- Supports the free end of a battery tray inside a round hull.
- Hull: bore 165, aluminium. The battery's underside is a half cylinder, 137 across, on the same axis.
- The battery slides in along the hull and rides up on to the part; its end is chamfered by 3 mm.
- Load: about 40 N at rest, more when the vehicle is set down hard.
- Water from any leak must run along the lowest line of the hull to a sensor.
- The battery's sleeve is thin plastic and must not chafe.
- Three in each vehicle, 36 a year.

A soft part suits a thin sleeve, and it also takes up small errors between tray and tube. I choose EPDM, cut by water jet from 10 mm sheet, so there is no mould to pay for. A laser would char the cut edges, and those are the faces that carry the sleeve and take the glue.

The two radii follow the neighbours: 82.5 outside and 68.5 inside, which makes the pad 14 thick. It spans 80° of the hull's floor, so the battery is cradled and can't roll off to one side. Seen from above, the contact is 88 x 10 mm, and 40 N press on it with only 0.05 MPa. That leaves plenty for a hard landing. It doesn't ease the sliding, though: friction goes with the load, not with the pressure, and dry EPDM can drag on a plastic sleeve with nearly the whole 40 N. So the inner arc must be dusted with talc each time before the battery slides on.

A half-round notch of 5 mm radius at the bottom lets water pass. The rest of the outer arc is glued to the hull.

The model, in CadQuery:

```python
"""Pack saddle."""

import math

import cadquery as cq

HULL_R = 87.5
TUBE_BORE_R = 82.5
PACK_R = 68.5
SADDLE_T = 10
SADDLE_ARC = 80
LIMBER_R = 5

half_arc = math.radians(SADDLE_ARC / 2)
wedge_x = 2 * HULL_R * math.sin(half_arc)
wedge_y = -2 * HULL_R * math.cos(half_arc)

wedge = (
    cq.Workplane("XY")
    .polyline([(0, 0), (-wedge_x, wedge_y), (wedge_x, wedge_y)])
    .close()
    .extrude(SADDLE_T)
)

# lets a leak run on to the probe
limber = cq.Workplane("XY").center(0, -TUBE_BORE_R).circle(LIMBER_R).extrude(SADDLE_T)

saddle = (
    cq.Workplane("XY")
    .circle(TUBE_BORE_R)
    .circle(PACK_R)
    .extrude(SADDLE_T)
    .intersect(wedge)
    .cut(limber)
)

result = saddle
```
